In a small talking toy, a 3 g display is bonded by the border of its face and must also be pressed forward from behind, so that it stays on its land in a fall. Its flat back measures 37.7 by 23.1 mm. The rigid plate behind it measures 35.8 by 23.1 mm with 5 mm corners, and 0.7 mm is left between the two. The plate is centred on the display's lit area: three of their edges are flush, and at the fourth, where the flex leaves, the display stands out by 1.9 mm. This piece fills that gap, takes up the tolerances of both, and must leave the middle 28 by 16 mm of the lit area unpressed. Plate, display and this piece are handled as one unit before they go into the head.

A gap of 0.7 mm that varies with two neighbours calls for something soft. Foam 1.0 mm thick is squeezed by 0.3 mm, or 30 %, so it still pushes when the gap comes out somewhat wide.

The outline is that of the plate, 35.8 × 23.1 mm with 5 mm corners, so it can be laid on by eye, edge to edge. A web 3.05 mm wide all round leaves an opening of 29.7 × 17 mm, and the middle of the display stays free.

Both faces carry adhesive: the display then sticks to the plate, and the unit can be turned over on its way into the head. Die cutting from sheet suits a flat frame with one opening.

The model, in CadQuery:

```python
"""Display gasket."""

import cadquery as cq

VIEW_W = 33.8
VIEW_H = 21.1
VIEW_R = 4
BORDER = 1.0
DISPLAY_H = VIEW_H + 2 * BORDER
DISPLAY_R = VIEW_R + BORDER
GASKET_WEB = 3.05
CUSHION_T = 1.0
CARRIER_W = VIEW_W + 2 * BORDER

opening = (
    cq.Workplane("XY")
    .rect(CARRIER_W - 2 * GASKET_WEB, DISPLAY_H - 2 * GASKET_WEB)
    .extrude(CUSHION_T)
    .edges("|Z")
    .fillet(DISPLAY_R - GASKET_WEB)
)

gasket = (
    cq.Workplane("XY")
    .rect(CARRIER_W, DISPLAY_H)
    .extrude(CUSHION_T)
    .edges("|Z")
    .fillet(DISPLAY_R)
    .cut(opening)
)

result = gasket
```
